The job is the first gear of a servo's drive, the one on the motor. Measure from the motor's front face, z = 0. The shaft is 0.8 mm, ends at z 2.4, and has eight knurl ridges 0.04 mm high from z 1.05 to 2.25. The motor's nose ends at z 0.7, and another wheel passes 1 mm from the shaft's axis at z 3.2.

It drives an acetal wheel 5.7 mm away: 48 teeth, module 0.2, 25° pressure angle, profile shift -0.7, occupying z 0.95 to 1.75. The reduction must be 5.33:1. Stall torque is 1.4 mN m and free speed 26,000 rpm, in grease. The motor goes in from below with this gear already on it, through a 3.96 mm hole. We build 200,000 servos a year with one in each.

48 / 5.33 gives nine teeth. At 25 degrees, fewer than about 11 teeth are undercut without profile shift, so the pinion takes +0.7, which also cancels the wheel's -0.7 and keeps the 5.7 mm centres.

The tooth force is only 1.4 mN m / 0.9 mm = 1.6 N, so unfilled PA6 is enough, and it runs against a different plastic. Moulding forms teeth this small directly. The bore is 0.79 mm, and the shaft's knurl bites into it to carry the torque; 0.35 mm of plastic remains under the tooth roots. A small chamfer leads the shaft in.

At 1.5 mm long it ends flush with the shaft, stays 0.2 mm off the motor's nose and covers the wheel's full width. It is 2.4 mm across the tips, so it passes the 3.96 mm hole.

CAD program (build123d, mm):

```python
"""Pinion. Its lower end is z = 0 here, and sits 0.9 mm above the motor's front face."""

import math
from build123d import *

SMALL_CHAMFER = 0.08
STAGE_1, STAGE_2, STAGE_3, STAGE_4 = (0.2, 9, 48), (0.25, 9, 39), (0.3, 10, 30), (0.375, 8, 24)
PRESSURE_ANGLE = 25  # for strong roots on few teeth
PINION_FORMS = {STAGE_1: (0.7, 0.75, 1.2), STAGE_2: (0.85, 0.7, 1.25), STAGE_3: (0.35, 0.9, 0.8), STAGE_4: (0.1, 0.95, 0.55)}
BACKLASH = 0.1  # in modules
PINION_L, PINION_BORE = 1.5, 0.79


def polar(radius, degrees):
    return radius * math.cos(math.radians(degrees)), radius * math.sin(math.radians(degrees))


def rims(part, z, radius):
    """The round edges of that radius at height z."""
    return [e for e in part.edges().filter_by(GeomType.CIRCLE) if abs(e.arc_center.Z - z) < 1e-4 and abs(e.radius - radius) < 0.02]


def involute_teeth(module, teeth, form, first):
    """Spur teeth whose flanks run into one full round at the root; one tooth points to the angle first."""
    shift, addendum, depth = form
    pressure = math.radians(PRESSURE_ANGLE)
    base = module * teeth / 2 * math.cos(pressure)
    tip, foot = module * (teeth / 2 + shift + addendum), module * (teeth / 2 + shift - depth)
    thickness = math.pi / 2 + 2 * shift * math.tan(pressure) - BACKLASH / 2

    def roll(radius):
        return math.acos(min(base / radius, 1))

    def half_angle(radius):
        return math.degrees(thickness / teeth + math.tan(pressure) - pressure - math.tan(roll(radius)) + roll(radius))

    start, pitch = max(base, foot), 360 / teeth
    half_gap = math.radians(pitch / 2 - half_angle(foot))
    root = foot * (math.cos(roll(foot)) - math.sin(half_gap)) / math.cos(roll(foot) + half_gap)
    flank = [start + (tip - start) * (k / 5) ** 2 for k in range(6)]
    with BuildSketch() as gear:
        with BuildLine():
            for at in (first + k * pitch for k in range(teeth)):
                for side in (-1, 1):
                    Spline([polar(r, at + side * half_angle(r)) for r in flank])
                    if foot < start:
                        Line(polar(foot, at + side * half_angle(foot)), polar(start, at + side * half_angle(start)))
                ThreePointArc(polar(tip, at - half_angle(tip)), polar(tip, at), polar(tip, at + half_angle(tip)))
                ThreePointArc(polar(foot, at + half_angle(foot)), polar(root, at + pitch / 2), polar(foot, at + pitch - half_angle(foot)))
        make_face()
    return gear.sketch


def pinion_teeth(stage, first=90):
    return involute_teeth(stage[0], stage[1], PINION_FORMS[stage], first)


with BuildPart() as pinion:
    extrude(pinion_teeth(STAGE_1, 0), PINION_L)
    Hole(PINION_BORE / 2)
    chamfer(rims(pinion, 0, PINION_BORE / 2), SMALL_CHAMFER)

result = pinion.part
```
